- Seats a countersunk screw on top of a carbon spring in a prosthetic foot.
- Datum: centre of the face that lies on the carbon.
- Screw: M6 to DIN 7991, with a 90° head 12 mm across and 3.3 mm high. The head may not stand proud, and its top belongs 4.2 mm above the datum.
- Carbon: flat, with a 9.3 mm hole on the same axis. The spring's side edge is 11.5 mm away, and a label begins 10 mm behind the axis.
- A threaded sleeve in the hole ends 1 mm below the datum and must not be touched.
- Clamp force 6.7 kN.
- A sock slides over it, in sweat.
- 3,000 a year.

Carbon dislikes point loads, so the base is as wide as the label allows with some room left: 17.5 mm. Less the 9.3 mm hole, that gives 173 mm², and 6.7 kN presses with 39 MPa.

The outside is a cone from a 0.7 mm rim up to 13.5 mm across at 4.2 mm height, so the sock meets no step at the head. The 90° countersink opens to 12.6 mm, which lets the 12 mm head sit flush. Under it the 6.4 mm bore keeps 1.1 mm of straight wall, clear of the sleeve.

Every surface is round about one axis, so it is turned from bar, of stainless steel 316L. 303 cuts more cleanly, but it pits sooner in sweat than a 316 grade, and the carbon that it touches speeds this up under the base, where nobody sees it. 316L cuts more slowly, and it resists pitting better but isn't immune. The washer should still be looked at whenever the foot is serviced, and its base whenever the screw is out.

CAD program (build123d, mm):

```python
"""Cone washer, turned from stainless steel 316L."""

from build123d import *

CONE_D, CONE_TOP_D, CONE_H, CONE_RIM = 17.5, 13.5, 4.2, 0.7
CONE_BORE, CONE_SINK_D = 6.4, 12.6      # countersink for DIN 7991 M6

with BuildPart() as washer:
    with BuildSketch(Plane.XZ):
        Polygon((0, 0), (CONE_D / 2, 0), (CONE_D / 2, CONE_RIM), (CONE_TOP_D / 2, CONE_H), (0, CONE_H), align=None)
    revolve(axis=Axis.Z)
    with Locations((0, 0, CONE_H)):
        CounterSinkHole(CONE_BORE / 2, CONE_SINK_D / 2, CONE_H, 90)

result = washer.part
```
